If a robot overruns its base rotation, a pin on the turning part hits a lever, which swings into one of two urethane buffers. This part houses lever and buffers on top of the fixed base.
- Datum: the base's pad is z = 0; the rotation axis is x = y = 0.
- M6 threads in the pad: x = −105.5 and −69.5, y = ±38.
- Lever: 16 wide, 16 high, with a nose 23.25 high from x = −67 forward, turning ±24° on a Ø10 pin at x = −110 that must be held at its top too.
- Buffers: 18 × 24 × 16.5, corners R4.5, one each side of the lever at x = −87.5, fitted 0.3 tight. They must be free to swell.
- The turning pin sweeps radii 58 to 68 above z = 13; the turning housing is at z = 25.
- Push from a buffer: about 12.5 kN, rarely.
- Oil mist. 300 a year.

The buffer's push needs a thick wall, and lever and buffers need a roof, so I mill one block of 6061-T6 in two set-ups, pockets from below and screw seats from above.

The block is 20 mm high, 5 under the turning housing. The pockets are 16.5 mm deep, which leaves a 3.5 mm roof, reamed Ø10 to hold the top of the lever's pin. The buffer pocket is 63.4 mm long: the lever's 16 and twice 23.7, so each buffer sits 0.3 tight. A second pocket, 28 × 53 mm, widens the middle and lets the urethane swell, while the buffers' outer ends stay gripped.

Behind each buffer stand 13.8 mm of metal. The push spreads over 18 × 16.5 mm, or 42 MPa. The M6 heads are sunk 7 mm, with 13 mm of metal under them. At the front the block is cut back to x = −74 in the middle, which clears the lever's high nose by 0.9 mm at 24°, and its ears stay 3.7 mm outside the pin's sweep.

CAD program (CadQuery, mm):

```python
"""Stop block."""

from math import acos, atan2, cos, dist, sin, tau
import cadquery as cq

CLEAR = {2.5: 2.9, 3: 3.4, 4: 4.5, 5: 5.5, 6: 6.6, 8: 9}
SPOT = {3: 6, 4: 8, 6: 11}  # counterbores

J1_CENTRES = 87.5  # between the belt's pulleys
J1_PLATE_SCREWS = [(x, y) for x in (-18, 18) for y in (-38, 38)]
STOP_HIGH, STOP_EAR, STOP_NOTCH, STOP_SEAT = 20, 7.5, -74, 13
STOP_PIVOT = -110
STOP_PIVOT_SIZE = (10, 26)
STOP_ROOM = 16.5
STOP_LEVER = (16, 16)
STOP_BUFFER, J1_BUFFER, BUFFER_PRELOAD = -87.5, (18, 24, STOP_ROOM), 0.3  # x; wide, long, high
BUFFER_BULGE = (28, 53, (-92.5, 0))  # the buffers' ends sit tight in the block, and this room lets their middles swell


def oblong(wide, high, r, at=(0, 0)):
    """A pocket with round corners, from the block's underside."""
    return (
        cq.Workplane("XY")
        .box(wide, high, STOP_ROOM, centered=(True, True, False))
        .edges("|Z")
        .fillet(r)
        .translate((at[0], at[1], 0))
    )


def both_sides(half):
    """An outline's circles on the near side, followed by their mirror images."""
    return half + [(x, -y, r) for x, y, r in half[::-1] if y]


def arcs(circles):
    """Start, middle and end of the arc that the band makes on each circle."""
    normals = [
        atan2(b[1] - a[1], b[0] - a[0]) - acos((a[2] - b[2]) / dist(a[:2], b[:2]))
        for a, b in zip(circles, circles[1:] + circles[:1])
    ]
    found = []
    for k, (x, y, r) in enumerate(circles):
        first = normals[k - 1]
        sweep = (normals[k] - first) % tau if r > 0 else -((first - normals[k]) % tau)
        found.append([(x + r * cos(first + sweep * t), y + r * sin(first + sweep * t)) for t in (0, 0.5, 1)])
    return found


def band(circles):
    """The closed outline of arcs and the lines that touch them."""
    first, *others = arcs(circles)
    outline = cq.Workplane("XY").moveTo(*first[0]).threePointArc(first[1], first[2])
    for start, middle, end in others:
        outline = outline.lineTo(*start).threePointArc(middle, end)
    return outline.close()


STOP_SCREWS = [(x - J1_CENTRES, y) for x, y in J1_PLATE_SCREWS]  # the pad's M6 threads, over four posts inside the base that carry a motor
(STOP_REAR, STOP_SIDE), (STOP_FRONT, _) = STOP_SCREWS[0], STOP_SCREWS[-1]
STOP_PLAN = both_sides([
    (STOP_PIVOT, 0, 13),
    (STOP_REAR - STOP_EAR - 7, -17.6, -7),
    (STOP_REAR, STOP_SIDE, STOP_EAR),
    (STOP_FRONT, STOP_SIDE, STOP_EAR),
    (STOP_NOTCH + 7, -22, -7),
])

buffers = oblong(J1_BUFFER[0], STOP_LEVER[0] + 2 * (J1_BUFFER[1] - BUFFER_PRELOAD), 4.5, (STOP_BUFFER, 0))
bulge = oblong(*BUFFER_BULGE[:2], 4.5, BUFFER_BULGE[2])
lever = band(both_sides([(STOP_PIVOT, 0, STOP_LEVER[0] / 2 + 1.5), (STOP_NOTCH + 4, -20, 4.5)])).extrude(STOP_ROOM)

stop = band(STOP_PLAN).extrude(STOP_HIGH).cut(buffers).cut(bulge).cut(lever)

# screws with sunk heads, and the pivot
stop = (
    stop.faces(">Z")
    .workplane(origin=(0, 0, 0))
    .pushPoints(STOP_SCREWS)
    .cboreHole(CLEAR[6], SPOT[6], STOP_HIGH - STOP_SEAT)
    .faces(">Z")
    .workplane(origin=(0, 0, 0))
    .pushPoints([(STOP_PIVOT, 0)])
    .hole(STOP_PIVOT_SIZE[0])
)

result = stop
```
